This is the front left leg of a country-style kitchen dresser; it carries the worktop at 1,026 mm. All heights are from the floor. Side members flush with its outer face meet it from behind: apron 66–141, loose panel 141–970, top rail 970–1,026. Right inside them, four inner rails, 60 high, centre on 141, 638, 877 and 975. Front members, flush with its front, meet its inner face: apron 66–141, rails at 604–638, 857–877 and 957–1,026. All rails are 20 thick, but the one at 857 is 40 deep and brings down 650 N from an open drawer. Two hinges for a light inset door centre on 207.5 and 537.5, with leaves 40 long, 5 mm knuckles and a 2 mm door gap. A glass-rack cleat fixes at 797, 20 behind the front. The kitchen is steamy, then dry. We need 150 a year.

Two 20 mm layers of side members set the post at 40 mm square. It is mahogany, planed, then mortised, grooved and shaped on a CNC router.

Mortises are 6.2 wide and 22 deep. Those for the front rails and those for the side and inner rails come in from adjoining faces, placed so that over 2 mm of wood stays between them. Their flat ends bear on the tenons' edges and fix each rail's height; the cutter runs out sideways at the corners, under the rails' shoulders.

The drawer's rail also gets a housing 4 deep behind its mortise. Together they seat it on about 223 mm², so 650 N gives 2.9 MPa.

The panel's groove is 10 deep and takes no glue. Each hinge seat is 1.5 deep, which with the 5 mm knuckle leaves the 2 mm gap. The foot is cut to the same curve from two sides and ends 26 mm square at the floor.

The model, in FreeCAD:

```python
"""Left front post."""

import math

import FreeCAD as App
import Part
from FreeCAD import Vector

DEPTH = 380
POST = 40
FRAME = 20
PLY = 18
GAP = 2
FIT = 0.2
TONGUE = 6
MORTISE_D = 22
GROOVE_D = 10
GROOVE = TONGUE + FIT
ROUTED_R = 3  # inside corners of the hinge seats
CORNER_RELIEF, SHOULDER = 5.2, 5  # the cutter runs out of a mortise's corners; beside the tenons of niche rail and inner rails
PILOT_4 = 2.8
PILOT_3 = 2
WORKTOP = (1026, 1056)
APRON, NICHE_RAIL, DRAWER_RAIL, HEAD_RAIL = (66, 141), (604, 638), (857, 877), (957, WORKTOP[0])
RAIL_HOUSING = 4  # the drawer rail is as deep as the posts, and is housed in them behind its tenons
SIDE_RAIL = (970, WORKTOP[0])
FOOT = [(13, 0), (20, 27, 24), (16, 52, 14), (POST / 2, APRON[0])]  # half width, height, radius
INNER_RAIL_H = 60  # grooved rails inside the side panels carry floors, runners and bearers
FLOORS = (APRON[1], NICHE_RAIL[1])  # upper faces
RACK_Y = (6, DEPTH - FRAME)
CLEAT = (787, 807)
CLEAT_Y, CLEAT_SCREW_END = (RACK_Y[0], DEPTH - 14), 14
BOARD = (HEAD_RAIL[0] + PLY, HEAD_RAIL[0] + 2 * PLY)
DOOR = (APRON[1] + GAP, NICHE_RAIL[0] - GAP)
HINGE_UP = 165
HINGE_L = 40  # length of the leaves along the pin
HINGE_W = 30  # width, open flat
HINGE_K = 5  # knuckle diameter
HINGE_HX = 9.5  # holes from the pin's axis
HINGE_HY = [-13, 13]  # holes along the pin, from the middle
HINGE_RECESS = (HINGE_K - GAP) / 2
HINGE_OUT = HINGE_K / 2
SIDES = (-1, 1)


def size(span):
    return span[1] - span[0]


def mid(span):
    return (span[0] + span[1]) / 2


def inset(span, by=GROOVE_D):
    return span[0] + by, span[1] - by


INNER_RAILS = [(top - INNER_RAIL_H / 2, top + INNER_RAIL_H / 2) for top in (*FLOORS, DRAWER_RAIL[1], BOARD[0])]
HINGES_Z = [mid(DOOR) + s * HINGE_UP for s in SIDES]
SIDE_PANEL = (APRON[1], SIDE_RAIL[0])


def mirrored(half):
    """The corners of a symmetric edge, from those of its right half."""
    return [(-x, *rest) for x, *rest in reversed(half)] + half


def line(a, b):
    return Part.LineSegment(a, b).toShape()


def arc(a, b, c):
    return Part.Arc(a, b, c).toShape()


def outline(corners):
    """A closed shape through corners (x, y) or (x, y, radius)."""
    points = [Vector(c[0], c[1], 0) for c in corners]
    bends = []
    for i, corner in enumerate(points):
        if len(corners[i]) == 2:
            bends.append([corner])
            continue
        radius = corners[i][2]
        back = (points[i - 1] - corner).normalize()
        ahead = (points[(i + 1) % len(points)] - corner).normalize()
        half = back.getAngle(ahead) / 2
        reach = radius / math.tan(half)
        middle = (back + ahead).normalize() * (radius / math.sin(half) - radius)
        bends.append([corner + back * reach, corner + middle, corner + ahead * reach])
    edges = []
    for i, bend in enumerate(bends):
        edges.append(line(bends[i - 1][-1], bend[0]))
        if len(bend) == 3:
            edges.append(arc(*bend))
    return Part.Wire(edges)


def prism(plane, wire, depth):
    """A wire drawn in XY, extruded and placed on a plane."""
    solid = Part.Face(wire).extrude(Vector(0, 0, depth))
    solid.Placement = plane
    return solid


def round_slots(plane, across, spans, depth):
    """Round-ended slots along Y, each straight over its span."""
    r = GROOVE / 2
    left, right = across - r, across + r
    slots = []
    for low, high in spans:
        a, b = Vector(right, low, 0), Vector(right, high, 0)
        c, d = Vector(left, high, 0), Vector(left, low, 0)
        wire = Part.Wire([
            line(a, b),
            arc(b, Vector(across, high + r, 0), c),
            line(c, d),
            arc(d, Vector(across, low - r, 0), a),
        ])
        slots.append(prism(plane, wire, depth))
    return slots


def mortises(plane, across, spans, depth):
    """Slots along Y whose flat ends bear on the tenons' edges, and so set the rails' heights."""
    left, right = across - GROOVE / 2, across + GROOVE / 2
    r = CORNER_RELIEF / 2
    slots = []
    for span in spans:
        low, high = inset(span, -FIT / 2)
        right_side = [Vector(right, y, 0) for y in (low, low + 2 * r, high - 2 * r, high)]
        left_side = [Vector(left, y, 0) for y in (low, low + 2 * r, high - 2 * r, high)]
        wire = Part.Wire([
            line(left_side[0], right_side[0]),
            arc(right_side[0], Vector(right + r, low + r, 0), right_side[1]),  # under the rail's shoulder
            line(right_side[1], right_side[2]),
            arc(right_side[2], Vector(right + r, high - r, 0), right_side[3]),
            line(right_side[3], left_side[3]),
            arc(left_side[3], Vector(left - r, high - r, 0), left_side[2]),
            line(left_side[2], left_side[1]),
            arc(left_side[1], Vector(left - r, low + r, 0), left_side[0]),
        ])
        slots.append(prism(plane, wire, depth))
    return slots


def post():
    """A corner post: its +Y face takes the side frame, its +X face looks into the case."""
    profile = outline(mirrored(FOOT + [(POST / 2, WORKTOP[0])]))
    side = App.Placement(Vector(0, POST / 2, 0), App.Rotation(Vector(1, 0, 0), 90))  # x along X, y up, depth to -Y
    outer, inner = (FRAME - POST) / 2, (POST - FRAME) / 2
    front = prism(side, profile, POST)
    body = front.common(front.rotated(Vector(0, 0, 0), Vector(0, 0, 1), 90))
    body = body.cut(round_slots(side, outer, [inset(SIDE_PANEL, -GROOVE_D)], GROOVE_D))
    body = body.cut(mortises(side, outer, [inset(APRON), inset(SIDE_RAIL)], MORTISE_D))
    return body.cut(mortises(side, inner, [inset(span, SHOULDER) for span in INNER_RAILS], MORTISE_D))


POST_INSIDE = App.Placement(
    Vector(POST / 2, -POST / 2, 0), App.Rotation(Vector(1, 1, 1), 120)
)  # x from the post's front, y up


def pilot(x, z, diameter, depth):
    """A pilot hole in the post's inside face, x from its front."""
    return Part.makeCylinder(diameter / 2, depth, Vector(POST / 2, x - POST / 2, z), Vector(-1, 0, 0))


def hinge_seat(z):
    """The recess and pilot holes for a leaf, in the post's inside face at height z."""
    x = (HINGE_W - 2 * HINGE_OUT + 2 * ROUTED_R) / 2
    y = (HINGE_L + FIT) / 2
    corners = [(-x, z - y, ROUTED_R), (x, z - y, ROUTED_R), (x, z + y, ROUTED_R), (-x, z + y, ROUTED_R)]
    recess = prism(POST_INSIDE, outline(corners), -HINGE_RECESS)
    return recess.fuse([pilot(HINGE_HX - HINGE_OUT, z + y, PILOT_3, 17) for y in HINGE_HY])


tenons = [inset(APRON), inset(NICHE_RAIL, SHOULDER), DRAWER_RAIL, inset(HEAD_RAIL)]
leg = post().cut(mortises(POST_INSIDE, FRAME / 2, tenons, -MORTISE_D))
leg = leg.cut(
    Part.makeBox(
        2 * RAIL_HOUSING,
        2 * POST - FRAME,
        size(DRAWER_RAIL) + FIT,
        Vector(POST / 2 - RAIL_HOUSING, (FRAME - POST) / 2, DRAWER_RAIL[0] - FIT / 2),
    )
)
for z in HINGES_Z:
    leg = leg.cut(hinge_seat(z))
leg = leg.cut(pilot(CLEAT_Y[0] + CLEAT_SCREW_END, mid(CLEAT), PILOT_4, 22))

result = leg.removeSplitter()
Part.show(result)
```
